One shaft runs right across a small walking toy and carries the upper joint of both legs. Measure everything from the middle of the toy; both sides are alike.

The shaft turns in plastic bearings of 3.15 mm bore, whose close end is 17.1 mm out. A loose spacer with a 3.3 mm bore follows, up to 22.4. Two wooden links with 3.15 mm eyes swing on the shaft, from 22.6 to 25.6 and from 25.8 to 28.8. A push-on collar, 3.8 mm long with a 1.9 mm bore, closes each end and must stop at 29.0 so that the links stay free.

If a child holds a leg against the motor, allow 43 N across the shaft at the inner link. The shaft is pushed in from one side during building. Indoors, dry, 20,000 a year.

Bending outside the bearing settles the diameter. The inner link's middle is 7 mm beyond the bearing's close end, so 43 N makes 301 N mm. On 3 mm that is 114 MPa; on 2 mm it would be 383 MPa, where low-carbon steel could bend.

So the shaft is 3 mm over its middle 58 mm. Both ends are reduced to 2 mm, where the 1.9 mm collars grip. The steps fall at 29.0 mm from the middle and stop each collar 0.2 mm clear of the outer link.

C10C wire is cut and its ends are extruded down cold, which wastes no metal and repeats the shoulder distance. Overall length is 80 mm. Chamfers of 0.3 mm on the tips start the collars, and the shoulders are broken by 0.15 mm.

The part in FreeCAD (millimetres):

```python
"""Pivot shaft. About its middle, with a shoulder for each collar."""

import FreeCAD as App
import Part
from FreeCAD import Vector

PLY = 3  # basswood, sanded to 2.8 to 3.1
PIN_D = 2
JOURNAL_D = 3  # a leg's pins are thicker inside the links, and each collar is pushed home on that shoulder
END_PLAY = 0.2  # for each layer, set by the shoulder
LEAD_IN = 0.3
MOTOR_W = 18.8
SIDE_IN = MOTOR_W / 2
SIDE_OUT = SIDE_IN + PLY
SHOULDER_BREAK = 0.15
PIVOT_SHAFT_L = 80
SPACER_L = 5
BRACKET_T = 5
PLATE_Y = SIDE_OUT + BRACKET_T + SPACER_L + END_PLAY
LINK_Y = PLATE_Y + PLY + END_PLAY
ROD_Y = LINK_Y + PLY + END_PLAY

journal = Part.makeCylinder(JOURNAL_D / 2, 2 * ROD_Y, Vector(0, 0, -ROD_Y))
journal = journal.makeChamfer(SHOULDER_BREAK, [e for e in journal.Edges if isinstance(e.Curve, Part.Circle)])

pin = Part.makeCylinder(PIN_D / 2, PIVOT_SHAFT_L, Vector(0, 0, -PIVOT_SHAFT_L / 2))
pin = pin.makeChamfer(LEAD_IN, [e for e in pin.Edges if isinstance(e.Curve, Part.Circle)])

shaft = journal.fuse(pin).removeSplitter()

result = shaft
Part.show(result)
```
